The front of a bench instrument has an opening through which the last wires are joined. A controller fills its left half; this part closes the right half, over mains wiring. Sizes are from the middle of the four screws, seen from the front.
- This half of the opening runs from 53.25 mm left to 50.75 mm right, and 53 mm up and down.
- M3 threads sit at ±46 mm across and ±60 mm up and down. The upper pair is in one sheet-metal half of the housing, the lower pair in the other.
- The controller's edge is 53.45 mm to the left, and its face stands 2.5 mm off the housing. The two faces should be level.
- Room: 66 mm up, down and to the right.
- It comes off for service with a hand tool, and must stand a push by hand.
- Indoors, 5 to 35 °C. We need 500 a year and won't pay for a tool.

A flat plate is enough here, because the housing backs it along the top, the bottom and the right side. I laser cut it from 5052-H32 aluminium and powder coat it.

Coated all over, the panel would have no sure earth: the coat would insulate it from the earthed housing and from the screw heads, and a mains wire that comes loose behind it could make it live. So an 8 mm circle round the lower left screw hole is masked from the coat, on the front. A 6 mm toothed lock washer under that screw's head bites the bare metal and ties the panel to the housing. Its teeth are on the outside, as inside ones would hang over the 4 mm hole. It must go back there after service. Check for no more than 0.1 ohm from the panel's bare metal to the earth pin of the mains inlet.

It is 2.5 mm thick, which brings its face level with the controller's. At 106.1 x 128.5 mm it laps the opening by 11 mm above and below and by 2.3 mm on the right, and leaves a 0.4 mm gap to the controller.

The threads are in two separate housing halves, so their spacing will vary a little. The four holes are therefore 4 mm for M3 screws, which gives 0.5 mm of play all round to line the panel up with its neighbour. A 5.7 mm button head still covers the hole.

The part in CadQuery (millimetres):

```python
"""Blank panel."""

import cadquery as cq

RACK_W = 106.5
RACK_H = 128.5
PANEL_T = 2
FOIL_T = 0.5

t = PANEL_T + FOIL_T

# Powder coated, but for an 8 mm circle round the lower left hole, on the front: the earth contact
plate = (
    cq.Workplane("XY")
    .box(RACK_W - 0.4, RACK_H, t, centered=(True, True, False))
    .edges("|Z")
    .fillet(1)
    .faces(">Z")
    .workplane(origin=(0, 0, t))
    .rarray(92, 120, 2, 2)
    .hole(2 * 2)
)

result = plate
```
